Design the handle of a kettle that weighs 28 N full, to carry 1.5 times that without permanent set. It starts from a cover 1.5 mm thick, with two 7.1 mm holes side by side, 22 mm apart; their midpoint is 95 mm from the kettle's vertical axis and 88 mm above the hob, and they point outward at 28° above horizontal. The hand should be nearly over the axis, where the weight acts, with 45 mm of finger room above a lid grip 171 mm high. Nothing may stand higher than 260 mm or further than 160 mm from the axis. The cover reaches 100 °C, and the part held must stay below 50 °C in a kitchen at 25 °C. 30,000 a year.

Two holes and one grip suit a hairpin: a single 7 mm rod of stainless 304, bent on a CNC bender, with both ends welded into the cover.

Each leg runs out 34 mm, turns up through an elbow of 8 mm mean radius, rises 38 mm, and sweeps over in a 116 mm arch to a 30 mm straight. A half-turn joins the legs 18 mm past the axis. The top is at 234 mm, with 52 mm of finger room.

The elbow is worst loaded: 42 N × 128 mm / 2 / 33.7 mm³ = 80 MPa, and about half as much again inside the bend. Annealed 304 yields at about 205 MPa. A 5 mm rod would pass that.

Some 160 mm of rod lies between cover and hand. Stainless conducts poorly, and I estimate only a few degrees over the room there, so the rod stays bare. This is to be tested over gas.

The part in OpenSCAD (millimetres):

```openscad
/*
Handle rod.

The origin lies midway between its ends, flush with the cover's inner face.
Z runs out along the holes, 28° above horizontal; X points down the kettle's wall.
*/

$fn = 96;
arch_fn = 240;
eps = 0.01;

rod_d = 7;
rod_gap = 22;
rod_leg = 34;
rod_elbow = [8, 82];   // radius, angle
rod_riser = 38;
rod_arch = [116, 60];  // radius, angle
rod_grip = 30;

// Straight length along Z; children continue from its end.
module straight(length, overlap = eps) {
    translate([0, 0, -overlap])
        cylinder(d = rod_d, h = length + overlap + eps);
    translate([0, 0, length])
        children();
}

// Arc that sets off along Z and turns towards -X; children continue from its end.
module arc(radius, angle, fn = 96) {
    translate([-radius, 0, 0]) {
        rotate([90, 0, 0])
            rotate_extrude(angle = angle, $fn = fn)
                translate([radius, 0])
                    circle(d = rod_d, $fn = 96);
        rotate([0, -angle, 0])
            translate([radius, 0, 0])
                children();
    }
}

// One side of the handle, from its end at the cover to the end of the grip.
module near() {
    translate([0, -rod_gap / 2, 0])
        straight(rod_leg, overlap = 0)
        arc(rod_elbow[0], rod_elbow[1])
        straight(rod_riser)
        arc(rod_arch[0], rod_arch[1], fn = arch_fn)
        straight(rod_grip)
        children();
}

module bend() {
    rotate([0, 0, -90])
        arc(rod_gap / 2, 180);
}

union() {
    near() bend();
    mirror([0, 1, 0]) near();
}
```
